A square 40 mm aluminium mast stands on a rover's roof plate and carries sensors. One screw up through the plate into its core holds it down and takes any push, but alone it would let the mast turn. Two equal feet, on opposite faces, must stop that. Measured from the mast's axis at the plate's surface, an M8 bolt crosses the mast 85 mm up, and the plate has an M8 thread 51 mm out on each side. Say someone pulls with 100 N on an antenna 54 mm off the axis. The weather cover leaves an opening of 136 × 86 mm round the mast. Rain and ash reach it; four a year.

The feet only see twist: 100 N × 54 mm = 5.4 Nm, or 53 N sideways at each plate screw, 51 mm out. That is little, so a bent angle of 3 mm 5052-H32 does, cut by laser and folded once.

One leg lies on the plate and is 46 mm long, which ends 66 mm from the axis, inside the cover's opening. The other stands 110 mm up the mast's face. One M8 bolt through the mast clamps both feet, and one M8 screw holds each to the plate.

The width is 38 mm, 1 mm inside the mast's face on each side, so no edge sticks out past it. The inner bend radius equals the sheet's thickness, which this alloy folds without cracking. The folded piece is tumbled and anodised, with no paint under the screw heads to creep.

CAD program (build123d, mm):

```python
"""Mast foot. The origin lies on the mast's face at the plate's surface, 20 mm from the mast's axis; x runs away from the mast, y up it and z across it."""

from collections import namedtuple
from math import atan2, copysign, cos, degrees, radians, sin, tan
from build123d import *

CLEARANCE = {2.5: 2.9, 3: 3.4, 4: 4.5, 5: 5.5, 6: 6.6, 8: 9.0, 10: 11.0, 12: 13.0}  # ISO 273 medium, but M12 fine
SUNK_HEAD = 2.24  # ISO 10642: head over thread diameter
X = Vector(1, 0, 0)
Y = Vector(0, 1, 0)
BIG_CELL = 40
MAST_FOOT = (46, 110, 3)
Bore = namedtuple("Bore", "at along d depth tap tap_depth sink reamed", defaults=(0, 0, 0, False))


def plain(at, along, d, depth, sink=0):
    return Bore(Vector(at), Vector(along), d, depth, sink=sink)


def clear(at, along, m, depth, sunk=False):
    """A clearance hole for an M screw, countersunk for ISO 10642 if asked."""
    return plain(at, along, CLEARANCE[m], depth, SUNK_HEAD * m if sunk else 0)


def drill(bores):
    """Cuts the holes into the part that is being built. Threads stand at their major diameter."""
    tools = []
    for b in bores:
        mouth = (b.tap or b.d) / 2
        wall = [(b.sink / 2, -0.01), (b.sink / 2, 0), (mouth, b.sink / 2 - mouth)] if b.sink else [(mouth, -0.01)]
        if b.tap:
            wall += [(mouth, b.tap_depth), (b.d / 2, b.tap_depth)]
        profile = [(0, -0.01), *wall, (b.d / 2, b.depth), (0, b.depth + 0.3 * b.d)]
        tools.append(Plane(b.at, z_dir=b.along) * Solid.revolve(half_section(profile), 360, Axis.Z))
    add(tools, mode=Mode.SUBTRACT)


def chamfered(points):
    """A polygon in which a third number chamfers that corner."""
    out = []
    for k, p in enumerate(points):
        here = Vector(*p[:2])
        near = [here + (Vector(*q[:2]) - here).normalized() * p[2] for q in (points[k - 1], points[(k + 1) % len(points)])] if len(p) > 2 else [here]
        out += [(round(v.X, 4), round(v.Y, 4)) for v in near]
    return out


def half_section(points):
    """The (radius, z) outline of a round piece, ready to revolve about z."""
    return Face(Wire.make_polygon([(r, 0, z) for r, z in chamfered(points)]))


Path = namedtuple("Path", "start heading moves")  # moves: the length of a flat, or (radius, angle) of a bend, positive to the left


def corner_path(points):
    """The path through points, bent at the radius that each inner point gives."""
    spots = [Vector(*p[:2]) for p in points]
    headings = [degrees(atan2((b - a).Y, (b - a).X)) for a, b in zip(spots, spots[1:])]
    turns = [(b - a + 180) % 360 - 180 for a, b in zip(headings, headings[1:])]
    setbacks = [0, *(p[2] * tan(radians(abs(turn)) / 2) for p, turn in zip(points[1:], turns)), 0]
    moves = []
    for k, (a, b) in enumerate(zip(spots, spots[1:])):
        moves += [(b - a).length - setbacks[k] - setbacks[k + 1], *[(p[2], turn) for p, turn in zip(points[k + 1:], turns[k:k + 1])]]
    return Path(spots[0], headings[0], moves)


def walk(path, offset=0.0):
    """Start, middle, end and last heading of each flat and bend, at an offset to the left."""
    here, heading, legs = path.start + polar(offset, path.heading + 90), path.heading, []
    for move in path.moves:
        if isinstance(move, tuple):
            r = copysign(move[0], move[1]) - offset
            middle, end = (here + polar(r, heading + 90) - polar(r, heading + 90 + move[1] * f) for f in (0.5, 1))
            heading += move[1]
        else:
            middle, end = None, here + polar(move, heading)
        legs.append((here, middle, end, heading))
        here = end
    return legs


def path_edges(path, offset):
    return [Edge.make_line(a, b) if middle is None else Edge.make_three_point_arc(a, middle, b) for a, middle, b, _ in walk(path, offset)]


def strip(path, right, left):
    """The section of a bent sheet that lies between two offsets from a path."""
    a, b = path_edges(path, right), path_edges(path, left)
    return Face(Wire([*a, Edge.make_line(a[-1] @ 1, b[-1] @ 1), *b, Edge.make_line(b[0] @ 0, a[0] @ 0)]))


def polar(r, angle, z=0.0):
    return Vector(r * cos(radians(angle)), r * sin(radians(angle)), z)


MAST_BOLT_Z = 85
MAST_SCREW_X = BIG_CELL / 2 + 31


def mast_foot_path():
    return corner_path([(MAST_FOOT[0], 0), (0, 0, 2 * MAST_FOOT[2]), (0, MAST_FOOT[1])])


with BuildPart() as part:
    extrude(strip(mast_foot_path(), -MAST_FOOT[2], 0), BIG_CELL / 2 - 1, both=True)
    drill([clear((MAST_SCREW_X - BIG_CELL / 2, MAST_FOOT[2], 0), -Y, 8, 4), clear((MAST_FOOT[2], MAST_BOLT_Z, 0), -X, 8, 4)])

result = part.part
```
